This is the middle of a servo's housing, 40.1 x 20.1 mm in plan, between covers at 3.8 and 24.0. Heights are from the servo's base, x from its middle, and all axes lie at y = 0. A 17 mm motor enters from below at x = 9.35, its face at 22.4 with a 5 mm boss, 1.2 high, and a 1.5 mm locating hole at x = 15.35; its pinion, up to 26.4, drives a 14.8 mm wheel that slides in sideways and stands at 25.1 on a 4 x 2 mm bush at x = 0.8. A 2 mm gear pin stands over the pinion at x = 9.8, from 27.5 up, and its gear rests at 31.0, with a skirt of 7.8 mm bore down to 26.7. At x = -10 a bearing of 6 mm bore, from 27.7 to 31.2, brings 320 N sideways, and a 2.6 mm sensor shaft turns through it. A sensor board hangs at 15.4 on two 1.7 x 6 mm screws at x = -10, y = ±5.9, and a main board at 3.8. Four 2 mm screws pass at ±17.8, ±7.8. We need 20,000 a year.

So many seats in one piece, 20,000 times a year, call for a moulding. I use PA6-GF30 for stiffness under the bearing, with 1.2 mm walls, 0.6° of draft and everything along the pull.

A deck, 1.7 mm thick, splits the case into a motor bay and a gear side. The bearing sits on a pedestal with a 6.04 mm journal. At its root, 320 N x 1.75 mm over a 6.04/3.1 mm ring is 28 MPa nominal. A 1.5 mm root radius, three buttresses, and a hub with ribs underneath stiffen the foot.

The second pin lies only 0.45 mm from the motor's axis, so a tower bridges the pinion and holds the pin for 3.5 mm. The tower is open toward the wheel, and a flat way across the deck lets the wheel slide under it.

Below, a seat, a cradle and a peg place the motor. The sensor board's posts are tied to the side walls, and the ends of three ribs form the main board's ledges.

CAD program (CadQuery, mm):

```python
"""Middle case, the way up it stands in the servo. Its z = 0 is the lower seam, 3.8 above the servo's base."""

import math
import cadquery as cq

LENGTH = 40.1
WIDTH = 20.1
CORNER_R = 1.2
EDGE_R = 0.3
WALL = 1.2
TRAY_WALL = 1.75
RIB = 1.0
RIB_ROOT = 1.3
DRAFT, INSIDE_R, BAY_R = 0.6, 0.4, 0.25
LOWER_SEAM, UPPER_SEAM = 3.8, 24.0
LIP, LIP_H, LIP_PLAY, LIP_END_X = 0.8, 0.8, 0.1, 1.0
SPIGOT_PLAY, SPIGOT_TAPER = 0.05, 10
LEAD_IN = 0.3
SCREW_X, SCREW_Y = 17.8, 7.8
SCREW_CLEAR = 2.2
COLUMN_R = 2.1
HEAD_ROOM_R = 2.3
OUTPUT_X = -10.0


class Gear:
    def __init__(self, module, teeth, shift, backlash):
        self.module, self.teeth, self.shift, self.backlash = module, teeth, shift, backlash


MOTOR_PINION, WHEEL_1 = Gear(0.3, 9, 0.4, 0), Gear(0.3, 48, -0.4, 0.08)
PINION_2, WHEEL_3 = Gear(0.4, 10, 0.4, 0.015), Gear(0.4, 35, -0.4, 0.065)
PINION_3, OUTPUT_WHEEL = Gear(0.4, 13, 0.25, 0.04), Gear(0.4, 41, -0.25, 0.04)


def centres(a, b):
    return a.module * (a.teeth + b.teeth) / 2


def tip_d(gear):
    return gear.module * (gear.teeth + 2 + 2 * gear.shift)


CENTRE_PIN_X = OUTPUT_X + centres(OUTPUT_WHEEL, PINION_3)
SECOND_PIN_X = CENTRE_PIN_X + centres(WHEEL_3, PINION_2)
MOTOR_X = CENTRE_PIN_X + centres(WHEEL_1, MOTOR_PINION)
DECK_Z, BAY_Z = 24.7, 23.0
GEAR_GAP = 0.6
GEAR_CLEAR = 0.25
GEAR_1_Z = 25.1
WHEEL_1_T = 1.0
WHEEL_2_T = 1.5
WHEEL_2_Z = GEAR_1_Z + WHEEL_1_T + GEAR_GAP
OUTPUT_Z = WHEEL_2_Z + WHEEL_2_T + GEAR_GAP
PINION_2_Z = 31.0
SECOND_PIN_Z = 27.5
TOWER_BORE = 2.04
BUSH_D = 4.0
BUSH_L = 2.0
BUSH_BOSS_D = 6.2
PLASTIC_GRIP = 0.04
TOWER_D, TOWER_NECK_D, TOWER_WINDOW_Z, TOWER_STEP_Z = 7.2, 4.8, 26.7, 27.8
TOWER_LAND_D, TOWER_LAND_H = 3.2, 0.15  # the second pinion stands on this land, inside its teeth


class Bearing:
    def __init__(self, bore, outside, width, inner_ring_d, outer_ring_bore, z):
        self.bore, self.outside, self.width = bore, outside, width
        self.inner_ring_d, self.outer_ring_bore, self.z = inner_ring_d, outer_ring_bore, z


LOWER_BEARING = Bearing(6.0, 13.0, 3.5, 8.0, 11.0, 27.7)  # 618/6
PEDESTAL_D, PEDESTAL_TOP_Z = 7.8, LOWER_BEARING.z + LOWER_BEARING.width
PEDESTAL_ROOT_R, FLAT_ROOT_R, JOURNAL_ROOT_R = 1.5, 0.6, 0.1  # the flat is on the first wheel's side
BUTTRESS_T, BUTTRESS_Z, BUTTRESS_REACH, BUTTRESS_TOE = 2.2, 27.2, 8.2, 1.8
DECK_HUB_D, DECK_HUB_Z = 5.8, 21.0
MOTOR_D = 17.0
MOTOR_L = 18.0
MOTOR_BOSS_D = 5.0
MOTOR_BACK_GAP = 0.6
MOTOR_Z = LOWER_SEAM + MOTOR_BACK_GAP + MOTOR_L
PEG_X, PEG_HOLE, PEG_PLAY, PEG_L = 6.0, 1.5, 0.1, 1.0
MOTOR_PLAY, CRADLE_Z, CRADLE_ARC, SEAT_BACK = 0.05, 13.0, 96, 6.9
CARRIER_SHAFT_D = 2.6
CARRIER_PLAY = 0.25
CARRIER_HOLE_TAPER = 1.0
SENSOR_TOP_Z = 15.4
POST_Y = 5.9
POST_D = 3.5
POST_PILOT = 1.45
POST_DEPTH = 5.8
END_LEDGE_X, SIDE_LEDGE_X = -15.7, 2.4
CORNERS = [(sx * SCREW_X, sy * SCREW_Y) for sx in (-1, 1) for sy in (-1, 1)]

# All pieces are drawn at their heights above the servo's base; the finished case is lowered to its own origin.


def tan(degrees):
    return math.tan(math.radians(degrees))


def polar(radius, degrees):
    return radius * math.cos(math.radians(degrees)), radius * math.sin(math.radians(degrees))


def turned(profile):
    """A solid of revolution about z from (radius, z) corners."""
    return cq.Workplane("XZ").polyline(profile).close().revolve(360, (0, 0, 0), (0, 1, 0))


def drafted(outline, z, height, angle=DRAFT):
    """An outline at height z, drawn up (or down, with a negative height) and narrowing on its way."""
    solid = outline.extrude(abs(height), taper=angle)
    if height < 0:
        solid = solid.mirror("XY")
    return solid.translate((0, 0, z))


def bar(x, y, length, width):
    """A rectangular outline about (x, y)."""
    return cq.Workplane(origin=(x, y, 0)).rect(length, width)


def cone(x, y, r, z0, z1):
    """A round piece of radius r at z0, narrowing by the draft toward z1."""
    height = abs(z1 - z0)
    return cq.Solid.makeCone(r, r - height * tan(DRAFT), height, cq.Vector(x, y, z0), cq.Vector(0, 0, math.copysign(1, z1 - z0)))


def case_outline(inset=0.0):
    outline = cq.Sketch().rect(LENGTH - 2 * inset, WIDTH - 2 * inset).vertices().fillet(max(CORNER_R - inset, EDGE_R))
    return cq.Workplane().placeSketch(outline)


def room_outline(inset, column_r):
    """The inside of the case between its four screw columns."""
    x, y = SCREW_X - column_r, SCREW_Y - column_r
    outline = (
        cq.Sketch()
        .rect(LENGTH - 2 * inset, 2 * y)
        .rect(2 * x, WIDTH - 2 * inset)
        .clean()
        .reset()
        .vertices(">X or <X or >Y or <Y")
        .fillet(INSIDE_R)
        .reset()
        .vertices(cq.selectors.BoxSelector((-x - 0.1, -y - 0.1, -1), (x + 0.1, y + 0.1, 1)))
        .fillet(column_r)
        .reset()
    )
    return cq.Workplane().placeSketch(outline)


def lip_room(play):
    """Out to the lip of the lower seam, which runs along both sides up to the board's ledges, and across the motor's end."""
    inset, short = TRAY_WALL - LIP - play, HEAD_ROOM_R + LIP - play
    height = LIP_H + 2 * play
    sides = cq.Workplane(origin=(short - SCREW_X, 0, LOWER_SEAM)).box(
        LIP_END_X + play + SCREW_X - short, WIDTH - 2 * inset, height, centered=(False, True, False))
    end = cq.Workplane(origin=(0, 0, LOWER_SEAM)).box(
        LENGTH / 2 - inset, 2 * (SCREW_Y - short), height, centered=(False, True, False))
    return sides.union(end)


def seat(diameter, depth, lean=0):
    """A blind hole with a lead-in, from z = 0 upward."""
    r = diameter / 2
    return turned([(0, 0), (r + LEAD_IN * tan(30), 0), (r, LEAD_IN), (r - (depth - LEAD_IN) * tan(lean), depth), (0, depth)])


def bay_room():
    """The hollow of the middle case, before its ribs and posts."""
    room = drafted(room_outline(WALL, COLUMN_R), LOWER_SEAM, BAY_Z - LOWER_SEAM)
    return room.faces(">Z").edges().fillet(BAY_R)


def first_wheel_way(root_r=0.0):
    """The way across the deck along which the first wheel slides to its place."""
    reach, height = tip_d(WHEEL_1) / 2 + GEAR_CLEAR, OUTPUT_Z - DECK_Z
    top = reach + height * tan(DRAFT)
    way = (
        cq.Workplane("XZ", origin=(CENTRE_PIN_X, 0, 0))
        .polyline([(-reach, DECK_Z), (reach, DECK_Z), (top, OUTPUT_Z), (-top, OUTPUT_Z)])
        .close()
        .extrude(WIDTH, both=True)
    )
    return way.edges("<Z and |Y").fillet(root_r) if root_r else way


def pedestal():
    """The lower bearing's journal and shoulder, buttressed toward three walls."""
    shoulder_z = LOWER_BEARING.z
    journal_r, foot_r = (LOWER_BEARING.bore + PLASTIC_GRIP) / 2, PEDESTAL_D / 2 + (shoulder_z - DECK_Z) * tan(DRAFT)
    section = (
        cq.Sketch()
        .polygon([(0, UPPER_SEAM), (foot_r + 2 * PEDESTAL_ROOT_R, UPPER_SEAM), (foot_r + 2 * PEDESTAL_ROOT_R, DECK_Z), (foot_r, DECK_Z),
                  (PEDESTAL_D / 2, shoulder_z), (journal_r, shoulder_z), (journal_r, PEDESTAL_TOP_Z - LEAD_IN),
                  (journal_r - LEAD_IN * tan(30), PEDESTAL_TOP_Z), (0, PEDESTAL_TOP_Z), (0, UPPER_SEAM)])
        .vertices(cq.selectors.NearestToPointSelector((foot_r, DECK_Z, 0)))
        .fillet(PEDESTAL_ROOT_R)
        .reset()
        .vertices(cq.selectors.NearestToPointSelector((journal_r, shoulder_z, 0)))
        .fillet(JOURNAL_ROOT_R)
        .reset()
    )
    solid = cq.Workplane("XZ").placeSketch(section).revolve(360, (0, 0, 0), (0, 1, 0))

    slope = (BUTTRESS_Z - DECK_Z - BUTTRESS_TOE) / (BUTTRESS_REACH - foot_r - PEDESTAL_ROOT_R)
    toe_z = DECK_Z + BUTTRESS_TOE
    below_slope = (
        cq.Workplane("XZ")
        .polyline([(-BUTTRESS_REACH, 0), (2 * BUTTRESS_REACH, 0), (2 * BUTTRESS_REACH, toe_z - slope * BUTTRESS_REACH),
                   (-BUTTRESS_REACH, toe_z + 2 * slope * BUTTRESS_REACH)])
        .close()
        .extrude(BUTTRESS_T, both=True)
    )
    buttress = drafted(bar(BUTTRESS_REACH / 2, 0, BUTTRESS_REACH, BUTTRESS_T), UPPER_SEAM, BUTTRESS_Z - UPPER_SEAM).intersect(below_slope)
    for angle in (90, 180, 270):
        solid = solid.union(buttress.rotate((0, 0, 0), (0, 0, 1), angle))
    return solid.translate((OUTPUT_X, 0, 0)).cut(first_wheel_way(FLAT_ROOT_R))


def carrier_hole():
    """Through the pedestal: it centres the magnet carrier at the hub's end, and widens upward."""
    r, edge = (CARRIER_SHAFT_D + CARRIER_PLAY) / 2, PEDESTAL_TOP_Z - LEAD_IN
    top_r = r + (edge - DECK_HUB_Z) * tan(CARRIER_HOLE_TAPER)
    return turned([(0, DECK_HUB_Z), (r, DECK_HUB_Z), (top_r, edge), (top_r + LEAD_IN * tan(30), PEDESTAL_TOP_Z), (0, PEDESTAL_TOP_Z)])


def deck_holes():
    """The holes that pass the deck from below: the motor's pilot with the pinion's room, and the four screws'."""
    def tapered(x, y, top_d, z0, z1):
        return cone(x, y, top_d / 2 + (z1 - z0) * tan(DRAFT), z0, z1)

    return [tapered(MOTOR_X, 0, MOTOR_BOSS_D, MOTOR_Z, TOWER_WINDOW_Z), *[tapered(x, y, SCREW_CLEAR, LOWER_SEAM, UPPER_SEAM) for x, y in CORNERS]]


cradle_r = MOTOR_D / 2 + MOTOR_PLAY

# Shell, with the deck standing up as the top cover's spigot
case = (
    drafted(case_outline(), LOWER_SEAM, UPPER_SEAM - LOWER_SEAM)
    .union(drafted(room_outline(WALL + SPIGOT_PLAY, COLUMN_R + SPIGOT_PLAY), UPPER_SEAM, DECK_Z - UPPER_SEAM, SPIGOT_TAPER))
    .cut(bay_room())
    .cut(lip_room(LIP_PLAY))
)

# Motor seat, cradle and ribs; the ends of the ribs on the side walls and on the end wall at -x are the main board's ledges
inside = (
    cq.Workplane(origin=(MOTOR_X - SEAT_BACK, 0, MOTOR_Z))
    .box(LENGTH / 2, WIDTH, BAY_Z - MOTOR_Z, centered=(False, True, False))
    .union(cq.Workplane(origin=(CENTRE_PIN_X, 0, MOTOR_Z)).circle(BUSH_BOSS_D / 2).extrude(BAY_Z - MOTOR_Z))
)
x, y = polar(MOTOR_D, 180 - CRADLE_ARC / 2)
sector = cq.Workplane(origin=(MOTOR_X, 0, 0)).polyline([(0, 0), (x, y), (x, -y)]).close()
cradle = drafted(sector, BAY_Z, CRADLE_Z - BAY_Z).intersect(
    cq.Workplane(obj=cone(MOTOR_X, 0, cradle_r + WALL + RIB / 4, BAY_Z, CRADLE_Z)))
inside = inside.union(cradle)
for y in (-SCREW_Y, SCREW_Y):
    rib = drafted(bar(-COLUMN_R, 0, 2 * COLUMN_R, RIB_ROOT), BAY_Z, LOWER_SEAM - BAY_Z)
    angle = math.degrees(math.atan2(y, SCREW_X - MOTOR_X))
    inside = inside.union(rib.rotate((0, 0, 0), (0, 0, 1), angle).translate((SCREW_X, y, 0)))
end_ledge = bar((END_LEDGE_X - LENGTH / 2) / 2, 0, LENGTH / 2 + END_LEDGE_X, RIB_ROOT)
side_ledges = bar(SIDE_LEDGE_X, 0, RIB_ROOT, WIDTH)
for ledge in (end_ledge, side_ledges):
    inside = inside.union(drafted(ledge, BAY_Z, LOWER_SEAM - BAY_Z))
inside = inside.cut(cone(MOTOR_X, 0, cradle_r + (MOTOR_Z - LOWER_SEAM) * tan(DRAFT), LOWER_SEAM, MOTOR_Z))
peg_r = (PEG_HOLE - PEG_PLAY) / 2
peg = turned([(0, 0), (peg_r, 0), (peg_r, PEG_L - LEAD_IN), (peg_r - LEAD_IN * tan(30), PEG_L), (0, PEG_L)])
inside = inside.union(peg.mirror("XY").translate((MOTOR_X + PEG_X, 0, MOTOR_Z)))

# Hub and cross ribs under the pedestal
inside = (
    inside.union(cone(OUTPUT_X, 0, DECK_HUB_D / 2, BAY_Z, DECK_HUB_Z))
    .union(drafted(bar(OUTPUT_X, 0, RIB_ROOT, WIDTH), BAY_Z, DECK_HUB_Z - BAY_Z))
    .union(drafted(bar(-LENGTH / 4, 0, LENGTH / 2, RIB_ROOT), BAY_Z, DECK_HUB_Z - BAY_Z))
)

# Posts of the sensor board, each tied to its wall
for side in (-1, 1):
    inside = inside.union(cone(OUTPUT_X, side * POST_Y, POST_D / 2, BAY_Z, SENSOR_TOP_Z)).union(
        drafted(bar(OUTPUT_X, side * (POST_Y + POST_D / 2), RIB, POST_D), BAY_Z, SENSOR_TOP_Z - BAY_Z))
inside = inside.intersect(drafted(case_outline(WALL - RIB / 4), LOWER_SEAM, UPPER_SEAM - LOWER_SEAM))
case = case.union(inside)
for y in (-POST_Y, POST_Y):
    case = case.cut(seat(POST_PILOT, POST_DEPTH, DRAFT).translate((OUTPUT_X, y, SENSOR_TOP_Z)))

# On the deck: the lower bearing's pedestal and the tower over the motor pinion
neck_r, neck_z = TOWER_NECK_D / 2 - (PINION_2_Z - TOWER_WINDOW_Z) * tan(DRAFT), PINION_2_Z - TOWER_LAND_H
neck = turned([(0, TOWER_WINDOW_Z), (TOWER_NECK_D / 2, TOWER_WINDOW_Z), (neck_r, neck_z), (TOWER_LAND_D / 2, PINION_2_Z), (0, PINION_2_Z)])
on_deck = (
    cq.Workplane(obj=cone(SECOND_PIN_X, 0, TOWER_D / 2, DECK_Z, TOWER_STEP_Z))
    .cut(first_wheel_way())
    .union(pedestal())
    .union(neck.translate((SECOND_PIN_X, 0, 0)))
)
case = case.union(on_deck).cut(carrier_hole().translate((OUTPUT_X, 0, 0)))
for hole in deck_holes():
    case = case.cut(hole)
case = case.cut(seat(TOWER_BORE, PINION_2_Z - SECOND_PIN_Z).mirror("XY").translate((SECOND_PIN_X, 0, PINION_2_Z)))
case = case.cut(seat(BUSH_D - PLASTIC_GRIP, DECK_Z - GEAR_1_Z + BUSH_L).mirror("XY").translate((CENTRE_PIN_X, 0, DECK_Z)))

result = case.translate((0, 0, -LOWER_SEAM))
```
